Please design the plate that holds down the four arm roots of a quadcopter; 20,000 a year. Take the middle of the aircraft as datum, x forward, y left, with z = 0 on top of the arms, where your plate lies.

M3 bolts come up through the arms at (±26, ±19) and end at z = 4. They must find a lasting thread in your part. So must four M3 screws at (±15.25, ±15.25), which run on upward to carry the circuit boards. At (±36, ±10) M3 bolts pass through and locate the arms; they pull 5 mm posts down onto your plate. These posts bring 75 N in all from the deck above.

Rotor thrust squeezes the plate across, from left and right, with 700 N. The arms leave at 58 degrees to the x axis, and want support out to about (±35, ±25).

Live solder joints end at z = 3.4 over (19, ±8.5) and (-23.5, ±4.5). Anything conductive must stay 1 mm below them. Outdoor use, dry.

The plate has to stay flat under the posts, take the squeeze and offer eight strong threads. Under the live joints it must stay below z = 2.4. I choose 2 mm 6061-T6, routed and anodised black. That leaves 1.4 mm to the joints. Across the middle the plate is 82 mm long, so 700 N gives 700 / (82 × 2) = 4.3 MPa.

M3 has a pitch of 0.5 mm, so 2 mm of soft aluminium would hold only four turns, too few for a lasting thread. The eight threaded places therefore get 4.2 mm holes for steel broaching nuts. 6061 is soft enough for their teeth to cut in.

The four bolts under the posts pass through 3.1 mm holes, close enough to locate. Four ears carry the clamping out along the arms, for an outline of about 84 × 57 mm. The edge is drawn in between the ears, where nothing is clamped.

CAD program (build123d, mm):

```python
"""Clamp plate."""

from build123d import *

CLAMP_T = 2
PRESS_NUT_HOLE = 4.2
CLOSE_HOLE = 3.1  # the screws locate an arm, as dowels do
MID_POST = (36, 10)
ARM_BOLT = (26, 19)
STACK = 30.5  # standard 30.5 x 30.5 M3 board stack
STACK_BOLT = (STACK / 2, STACK / 2)
ROOT_EAR = [(42, 21.5, 2), (29.5, 29, 2), (14, 18.5, 22)]
CLAMP_EDGE = [(41, 15, 10), *ROOT_EAR]


def pair(x, y):
    return [(x, y), (x, -y)]


def four(x, y):
    return pair(x, y) + pair(-x, y)


def both_sides(half):
    """The whole outline from its left half."""
    return half + [(x, -y, r) for x, y, r in half[::-1] if y]


def rounded(corners, radius=0, plane=Plane.XY):
    """A polygon whose corners have their own radius, or else the common one."""
    with BuildSketch() as sketch:
        with BuildLine():
            Polyline(*[c[:2] for c in corners], close=True)
        make_face()
        for x, y, *own in corners:
            if r := own[0] if own else radius:
                fillet(sketch.vertices().sort_by_distance((x, y, 0))[0], r)
    face = sketch.face()
    return plane * (face if face.normal_at().Z > 0 else -face)


def flipped(corners, sx, sy):
    return [(sx * x, sy * y, *r) for x, y, *r in corners]


PRESS_NUTS = four(*ARM_BOLT) + four(*STACK_BOLT)

with BuildPart() as plate:
    extrude(rounded(both_sides(CLAMP_EDGE + flipped(CLAMP_EDGE[::-1], -1, 1))), CLAMP_T)
    with Locations(*four(*MID_POST)):
        Hole(CLOSE_HOLE / 2)
    with Locations(*PRESS_NUTS):
        Hole(PRESS_NUT_HOLE / 2)

result = plate.part
```
